This shaft drives a 31-tooth bronze wheel, pitch diameter 80.6, axial module 2.6, whose axis is 55 mm away. The wheel's throat diameter is 85.6, and the shaft is wound in past the mounted wheel, input end first, so what passes must stay within 12.2 mm of the shaft's axis or run in the teeth. It has three right-handed starts. Sliding it 4 mm toward the input must take up 0.12 mm of tooth play; it also slides 1.5 mm back.

Positions are from the middle of the mesh, with the input end negative:

- two taper bearing cones, bore 20, from 45.25 to 73.25, then an M20 x 1 locknut 7.6 wide; a cap closes at 83.3
- a ball bearing, bore 20, from -60 to -46, with a 1.2 mm circlip; it is fitted last, over the input end, and must be drawn on from there
- a seal for 18 mm, its lip at -70 in the housing
- a 16 mm input from -86 to -113, with a 5 x 5 x 20 key

Peak load is 15 N m and 3.5 kN of thrust, at 3,000 rpm in oil. 600 are needed yearly.

The play must close by 0.12 mm over 4 mm, so the thread has to thicken by 0.03 per millimetre. I give its flanks different leads, 24.14 and 24.87 mm.

The thread is 33 mm across and 4.65 thick at the middle. It keeps its full diameter for 36 mm, so 14 mm remain beyond the mesh's middle when the worm is fully in.

The material is tempered 42CrMo4. The shaft is turned and its flanks are chased, then it is nitrided, which hardens without a quench and so barely moves the flanks. Grinding the journals and lapping the flanks finish it.

The seal's 18 mm track is stepped under the 20 mm seat, so the ball bearing slides over it freely. The track is long enough for the lip at both ends of the travel. An M5 thread in the input end draws that bearing on.

At the keyway 13 mm of depth remain: 16 x 15,000 / (π x 13³) = 35 MPa.

The part in CadQuery (millimetres):

```python
"""Worm shaft."""

import math
import cadquery as cq


def tan(degrees):
    return math.tan(math.radians(degrees))


PITCH = {4: 0.7, 5: 0.8, 6: 1, 8: 1.25}  # ISO coarse threads
EDGE = 0.5
SEAT_K5 = 0.01
KEYWAY_P9 = 0.03
RELIEF_W, RELIEF_DEPTH = 2, 0.25  # grinding relief at a shoulder
CENTRES = 55
STARTS, TEETH, MODULE, PRESSURE_ANGLE = 3, 31, 2.6, 22.5  # form ZA: the flanks are straight in a section through the worm's axis
WHEEL_PITCH_D = TEETH * MODULE
WORM_PITCH_D = 2 * CENTRES - WHEEL_PITCH_D
AXIAL_PITCH = math.pi * MODULE
LEAD = STARTS * AXIAL_PITCH
LEAD_SPLIT = 0.015
FLANK_LEAD = {side: LEAD * (1 - side * LEAD_SPLIT) for side in (-1, 1)}
THREAD_T, THREAD_HALF = 4.65, 20  # the thread's thickness at the middle of the mesh, more than the bronze tooth's, and half its length
WORM_D, WORM_ROOT_D = 33, 23.7
KEY_ANGLE = 120
THREAD_PHASE = (180 / STARTS - KEY_ANGLE) % (360 / STARTS)  # from the keyway to the middle of a groove, at the middle of the mesh
WORM_BEARING = (20, 47, 15.25, 14, 12)  # 30204
BALL_BEARING = (20, 47, 14)  # 6204
INPUT_SEAL = (18, 47, 7)
CLIP_GROOVE_D = 19
CLIP_GROOVE_W = 1.3
CLIP_LAND = 2
INPUT_D, INPUT_END, INPUT_SHOULDER = 16, -113, -86
KEY_W, KEY_L, KEYWAY_DEPTH, KEY_Z = 5, 20, 3, -99.5  # DIN 6885 A
END_CENTRE_D, END_THREAD, END_DRILL = 8, 12.5, 17  # DIN 332 centre hole M5, by which the floating bearing is drawn onto its seat
JOURNAL_D = WORM_BEARING[0] + SEAT_K5
BALL_Z, BALL_SHOULDER_D = -46, 24  # the floating bearing's shoulder, which passes the wheel's throat
WORM_NECK_D, WORM_SHOULDER_D, NECK_END, WORM_END, CENTRE_D = 23, 26, 36, 82, 4
CUP_Z = 44
CONE_Z = CUP_Z + WORM_BEARING[2] - WORM_BEARING[3]
PAIR_Z = CUP_Z + WORM_BEARING[2]
LOCKNUT_Z = PAIR_Z + WORM_BEARING[3]
CLIP_Z = BALL_Z - BALL_BEARING[2]
JOURNAL_START = CLIP_Z - CLIP_GROOVE_W - CLIP_LAND
TRACK_END = JOURNAL_START - 1.5  # the seal's track is stepped under the bearing's seat
NUT_RELIEF = (WORM_BEARING[0] - 1.6, LOCKNUT_Z - 2.5, LOCKNUT_Z - EDGE)  # diameter, from, to
KEY_SEAT = cq.Plane(origin=(INPUT_D / 2 - KEYWAY_DEPTH, 0, KEY_Z), xDir=(0, 0, 1), normal=(1, 0, 0))
WORM_OUTSIDE = [
    (INPUT_D, INPUT_END, 1), (INPUT_D, INPUT_SHOULDER), (INPUT_SEAL[0], INPUT_SHOULDER + 3), (INPUT_SEAL[0], TRACK_END),
    (JOURNAL_D, JOURNAL_START), (JOURNAL_D, BALL_Z), (BALL_SHOULDER_D, BALL_Z), (BALL_SHOULDER_D, BALL_Z + 4),
    (WORM_NECK_D, BALL_Z + 6), (WORM_NECK_D, -THREAD_HALF - 2), (WORM_D, 2 - THREAD_HALF), (WORM_D, THREAD_HALF - 2),
    (WORM_NECK_D, THREAD_HALF + 2), (WORM_NECK_D, NECK_END), (WORM_SHOULDER_D, NECK_END + 4), (WORM_SHOULDER_D, CONE_Z, 0.3),
    (JOURNAL_D, CONE_Z), (JOURNAL_D, NUT_RELIEF[1]), (WORM_BEARING[0], NUT_RELIEF[2]), (WORM_BEARING[0], WORM_END, 0.8)]
WORM_RELIEFS = [(WORM_BEARING[0] - 2 * RELIEF_DEPTH, z, z + RELIEF_W) for z in (CONE_Z, BALL_Z - RELIEF_W)]
CLIP_GROOVE = (CLIP_GROOVE_D, CLIP_Z - CLIP_GROOVE_W, CLIP_Z)


def broken(corners):
    """The points of a closed outline with its chamfers cut."""
    points = []
    for k, (d, z, *size) in enumerate(corners):
        if not size:
            points.append((d, z))
            continue
        for d1, z1, *_ in (corners[k - 1], corners[(k + 1) % len(corners)]):
            share = size[0] / math.hypot((d1 - d) / 2, z1 - z)
            points.append((d + (d1 - d) * share, z + (z1 - z) * share))
    return points


def outline(outside, inside=None):
    """The points round a turned piece's half section: up the outside and down the inside."""
    inside = inside or [(0, outside[0][1]), (0, outside[-1][1])]
    return broken(outside + inside[::-1])


def half_section(outside, inside=None):
    return cq.Workplane("XZ").polyline([(d / 2, z) for d, z in outline(outside, inside)]).close()


def band(d0, d1, z0, z1):
    """The half section of a plain ring or groove."""
    return half_section([(d1, z0), (d1, z1)], [(d0, z0), (d0, z1)])


def cut_groove(body, d, z0, z1):
    return body.cut(band(d, d + 8, z0, z1).revolve(360, (0, 0), (0, 1)))


def flank_z(side, turn, d):
    """Where a flank of the worm's first groove lies at diameter d, so many degrees on from the middle of the mesh."""
    return FLANK_LEAD[side] * turn / 360 + side * (AXIAL_PITCH - THREAD_T + (d - WORM_PITCH_D) * tan(PRESSURE_ANGLE)) / 2


def worm_groove(turn):
    """The section of the first groove in a plane through the axis."""
    points = [
        cq.Vector(d / 2, 0, flank_z(side, turn, d))
        for side in (-1, 1) for d in (WORM_ROOT_D, WORM_D + 0.6)[::-side]]
    return cq.Wire.makePolygon(points, close=True).rotate((0, 0, 0), (0, 0, 1), THREAD_PHASE + turn)


worm = half_section(WORM_OUTSIDE).revolve(360, (0, 0), (0, 1))
for groove in (CLIP_GROOVE, *WORM_RELIEFS, NUT_RELIEF):
    worm = cut_groove(worm, *groove)

# centre holes
worm = worm.cut(cq.Workplane(obj=cq.Solid.makeCone(
    CENTRE_D / 2, 0, CENTRE_D / 2 / tan(30), cq.Vector(0, 0, WORM_END), cq.Vector(0, 0, -1))))
worm = (
    worm.faces("<Z").workplane(origin=(0, 0, INPUT_END))
    .cskHole(5, END_CENTRE_D, 60, END_THREAD)
    .faces("<Z").workplane(origin=(0, 0, INPUT_END))
    .hole(5 - PITCH[5], END_DRILL)
)

worm = worm.cut(cq.Workplane(KEY_SEAT).slot2D(KEY_L, KEY_W - KEYWAY_P9).extrude(KEY_W))

for way in (-1, 1):  # the grooves, from the middle toward each end
    groove = cq.Solid.makeLoft([worm_groove(way * turn) for turn in range(0, 361, 15)])
    grooves = [groove.rotate((0, 0, 0), (0, 0, 1), k * 360 / STARTS) for k in range(STARTS)]
    worm = worm.cut(cq.Workplane("XY").newObject(grooves))

result = worm
```
